The left foot of a walking tin figure wears a red shoe, 30,000 of them a year. It stands on a flat steel sole; with the sole's top as height zero and x measured from the figure's middle, the sole spans x = 10 to 34.2 mm and y = ±24.5 mm, toe towards −y. Under the sole are four recessed seats at height −0.15 mm, 3.2 mm wide and 6.6 mm long, which start at x = 11.4 and 32.4 mm and run towards each other, at y = ±10.8 mm; the sole is cut away beyond their outer ends, and slit 0.55 mm wide along their sides. The last 1 mm of each seat slopes down to the sole's underside, at −0.5 mm. The leg rises through the shoe: 16.6 mm wide from x = 10.3 to 13.2 mm, then 15.5 mm wide out to x = 22.2 mm. People hold the feet while they wind the figure, which puts about 2 N on the shoe fore and aft.

A hollow cap is enough, since the sole carries the weight. I draw it from 0.25 mm DC01 and paint it before it is fitted, so the red ends cleanly at the sole.

The cap is 46 mm long, 22.4 mm wide and 12.2 mm high. It starts with an upright skirt of 0.8 mm, then the walls round inward, most of all at the toe, which gives it the look of a shoe and lets the punch out.

A notch from the inner side lets the leg through. It is 17 mm wide where the leg is widest and 15.9 mm beyond, about 0.2 mm clear on each side. A fore-and-aft push can therefore slide the shoe 0.2 mm before the leg takes it. The tabs have 0.75 mm on each side, so the leg stops the shoe before they do.

Four tabs, 2.8 mm wide, go down past the sole's edges and fold under it into the seats. Their leaves are 5.2 mm long and reach 4.9 mm into the seats, within the 5.6 mm that is flat.

The part in FreeCAD (millimetres):

```python
"""Left shoe."""

from math import sin, tan, sqrt

import FreeCAD as App
import Part
from FreeCAD import Vector

TIN = 0.25  # gauge of the shell, face, leg covers and shoes

LEG_T, LEG_X, LEG_HALF, LEG_BEND_R, FLANGE_X = 0.5, 10.3, 7.5, 0.3, 13.2
COVER_X = 22.2
COVER_HALF = 7.75
SHOE_X, SHOE_HALF, SHOE_H, SHOE_TOE_R, SHOE_HEEL_R = (10.7, 33.1), 23, 12.2, 6.5, 4.2
SHOE_SIDE, SHOE_HEEL, SHOE_TOE = (5, 3.2), (6, 3.4), (15, 2.1)  # how far each wall rounds in, and how full
PAD_H = 0.35
SHOE_TAB_Y = 10.8


def rounded(corners, z=0):
    """A flat outline through (x, y, corner radius)."""
    points, rounds = [Vector(c[0], c[1], z) for c in corners], []
    for k, (_, _, r) in enumerate(corners):
        at = points[k]
        a, b = (points[k - 1] - at).normalize(), (points[(k + 1) % len(points)] - at).normalize()
        half = a.getAngle(b) / 2
        middle = at + (a + b).normalize() * (r / sin(half) - r) if r else None
        rounds.append((at + a * (r / tan(half)), middle, at + b * (r / tan(half))))
    edges = []
    for (_, _, last), (start, middle, end) in zip(rounds[-1:] + rounds, rounds):
        if (start - last).Length > 1e-4:
            edges.append(Part.LineSegment(last, start).toShape())
        if middle is not None:
            edges.append(Part.Arc(start, middle, end).toShape())
    return Part.Wire(edges)


def tab(width, stem, leaf, t=TIN, r=0.2):
    """A tab that hangs down from the origin: its round-tipped leaf is folded over toward +x."""
    y = -width / 2 - 1
    bend_x, tip_x = r + t / 2, r + t / 2 + leaf
    d = sqrt(0.5)
    top = Part.makePolygon([Vector(t / 2, y, -stem), Vector(t / 2, y, 0),
                            Vector(-t / 2, y, 0), Vector(-t / 2, y, -stem)])
    outer = Part.Arc(Vector(-t / 2, y, -stem),
                     Vector(bend_x - (r + t) * d, y, -stem - (r + t) * d),
                     Vector(bend_x, y, -stem - r - t)).toShape()
    end = Part.makePolygon([Vector(bend_x, y, -stem - r - t), Vector(tip_x, y, -stem - r - t),
                            Vector(tip_x, y, -stem - r), Vector(bend_x, y, -stem - r)])
    inner = Part.Arc(Vector(bend_x, y, -stem - r),
                     Vector(bend_x - r * d, y, -stem - r * d),
                     Vector(t / 2, y, -stem)).toShape()
    side = Part.Wire(top.Edges + [outer] + end.Edges + [inner])
    strip = Part.Face(side).extrude(Vector(0, width + 2, 0))

    # the leaf's outline from above, with its rounded tip
    tip_r = min(width / 2 - 0.1, leaf - 0.3)
    outline = rounded([(-1, -width / 2, 0), (tip_x + 0.01, -width / 2, tip_r),
                       (tip_x + 0.01, width / 2, tip_r), (-1, width / 2, 0)], -1)
    return strip.common(Part.Face(outline).extrude(Vector(0, 0, 2)))


def shoe_form(inset, bottom):
    """The left shoe's solid form: an upright skirt, then walls that round in to a flat top, most of all at the toe."""
    skirt = 0.8

    def plan(rise, z):
        side, heel, toe = ((reach - inset) * (1 - (1 - rise ** full) ** (1 / full)) + inset + 0.9 * rise
                           for reach, full in (SHOE_SIDE, SHOE_HEEL, SHOE_TOE))
        x0, x1 = SHOE_X[0] + inset + 0.75 * (side - inset), SHOE_X[1] - side
        y0, y1 = toe - SHOE_HALF, SHOE_HALF - heel
        toe_r, heel_r = SHOE_TOE_R - 0.55 * side, SHOE_HEEL_R - 0.45 * side
        return rounded([(x0, y0, toe_r), (x1, y0, toe_r), (x1, y1, heel_r), (x0, y1, heel_r)], z)

    plans = [plan(rise, skirt + rise * (SHOE_H - skirt - inset))
             for rise in (0, 0.2, 0.4, 0.58, 0.73, 0.85, 0.93, 0.975, 0.995, 1)]
    walls = Part.makeLoft(plans, True, False, False, 8)
    base = Part.Face(plan(0, bottom)).extrude(Vector(0, 0, skirt - bottom))
    return walls.fuse(base).removeSplitter()


def shoe_notch():
    """The cut for the leg, wider where the flanges pass."""
    wide, narrow = LEG_HALF + LEG_T + LEG_BEND_R + 0.2, COVER_HALF + 0.2
    half = [(LEG_X - 1, wide, 0), (FLANGE_X + 0.3, wide, 0.2), (FLANGE_X + 0.3, narrow, 0.2), (COVER_X + 0.15, narrow, 0.4)]
    outline = half + [(x, -y, r) for x, y, r in reversed(half)]
    return Part.Face(rounded(outline, -1)).extrude(Vector(0, 0, SHOE_H + 2))


shoe_tab = tab(2.8, 0.01, 5.2, r=LEG_T - PAD_H)
shoe_tabs = [shoe_tab.rotated(Vector(0, 0, 0), Vector(0, 0, 1), angle).translated(Vector(x, y, 0))
             for x, angle in ((SHOE_X[0] + TIN / 2, 0), (SHOE_X[1] - TIN / 2, 180))
             for y in (-SHOE_TAB_Y, SHOE_TAB_Y)]

cup = shoe_form(0, 0).cut(shoe_form(TIN, -1))
cup = cup.cut(shoe_notch())
cup = cup.fuse(shoe_tabs).removeSplitter()

result = cup
Part.show(result)
```
